An electrical cabinet breathes through three windows in its walls: two with fans, one as an outlet. One kind of panel should serve all three. Datum: the window's centre on the wall's inner face.

- The window is 147 mm square, in 1.5 mm steel. The panel is fixed behind it; its neighbour's centre is 185 mm away.
- Outside it carries a pleated filter, 130 mm square and 6 mm thick, with a magnetic frame. The filter must not stand out of the wall and is changed by hand.
- Inside it carries a fan 120 mm square and 38 mm thick, on four M4 screws on a 105 mm square. Behind its front, which lies against the panel, the hub turns 2 mm in and the blades 6 mm in. The space behind the wall is 93 mm deep.
- Fingers must not reach the fan when the filter is off.
- Air should pass as freely as that allows.
- 300 are needed each year.

The filter is held by magnets, so the panel must be steel: DC01, 1.5 mm. It is a shallow tray, 150 mm square and 13 mm deep, set behind the window. The filter then lies 7 mm below the wall's outer face, and the fan still has ample depth.

The tray's floor is the finger guard. Its slots are 4 mm wide, with 2 mm webs between them, which leaves about 60% of the slotted field open. Most slots are 38 mm long. In the corners they shorten to 24 mm, to keep metal around the four fan screws.

The fan's nearness sets the slots' width. Slots of 8 mm would leave about three quarters open, and the 12 mm test finger can't pass through them. But a fingertip can enter them, and ISO 13857 asks for 20 mm from such a slot to the moving parts. The hub turns only 3.5 mm behind the floor's outer face, and the blades about 8 mm. For a 4 mm slot, 2 mm is enough. A wider one would need 10 mm, so the slots are cut with no plus tolerance.

The four sides are bent up from one laser-cut blank. They are 144 mm long, so they stop short of the corners and need no joint there. Their edges meet the wall around the window and are welded to it.

CAD program (build123d, mm):

```python
"""Vent panel. The origin is the middle of the floor's face toward the fan, 13 mm inside the brief's datum; z points outward through the window."""

from build123d import *

CLEAR = {3: 3.4, 4: 4.5, 5: 5.5, 6: 6.6, 8: 9, 10: 11, 16: 17.5}
CAB_T = 1.5
CAB_BEND = 1.5
VENT_W = 150
VENT_DEEP = 13
SLOT_W, SLOT_L, SLOT_SHORT, SLOT_WEB = 4, 38, 24, 2  # a finger guard behind the filter, 60% open; no slot may be wider, as the fan's hub turns 3.5 behind its face
VENT_SLOTS = [((k - 9.5) * (SLOT_W + SLOT_WEB), row * (SLOT_L / 2 + SLOT_WEB + length / 2), length) for k in range(20) for row in (-1, 0, 1)
              for length in [SLOT_SHORT if row and k not in range(3, 17) else SLOT_L]]  # x, y, length; short beside the fan's screws
FAN_PITCH = 105


def square(side, other=None):
    return [(x * side / 2, y * (other or side) / 2) for x in (-1, 1) for y in (-1, 1)]


def bent_section(points, thickness, radius):
    """A strip of sheet whose outer face follows the points; the metal lies to their left."""
    steps = [(Vector(b) - Vector(a)).normalized() for a, b in zip(points, points[1:])]
    lefts = [Vector(-s.Y, s.X) for s in steps]
    shifts = [lefts[0], *[a + b for a, b in zip(lefts, lefts[1:])], lefts[-1]]
    inner = [Vector(p) + s * thickness for p, s in zip(points, shifts)]
    with BuildSketch(mode=Mode.PRIVATE) as strip:
        Polygon(*points, *[(p.X, p.Y) for p in inner[::-1]], align=None)
        for k, (a, b) in enumerate(zip(steps, steps[1:]), 1):
            wide, tight = (points[k], inner[k])[::1 if a.cross(b).Z > 0 else -1]
            fillet(strip.vertices().sort_by_distance(tuple(Vector(wide)))[0], radius + thickness)
            fillet(strip.vertices().sort_by_distance(tuple(Vector(tight)))[0], radius)
    return strip.sketch


VENT_FLAT = VENT_W - 2 * (CAB_T + CAB_BEND)

half = VENT_W / 2
with BuildPart() as vent:
    for plane in (Plane.XZ, Plane.YZ):
        extrude(plane * bent_section([(-half, VENT_DEEP), (-half, 0), (half, 0), (half, VENT_DEEP)], CAB_T, CAB_BEND), amount=VENT_FLAT / 2, both=True)
    with BuildSketch():
        for x, y, length in VENT_SLOTS:
            with Locations((x, y)):
                RectangleRounded(SLOT_W, length, SLOT_WEB / 2)
        with Locations(*square(FAN_PITCH)):
            Circle(CLEAR[4] / 2)
    extrude(amount=CAB_T, mode=Mode.SUBTRACT)

result = vent.part
```
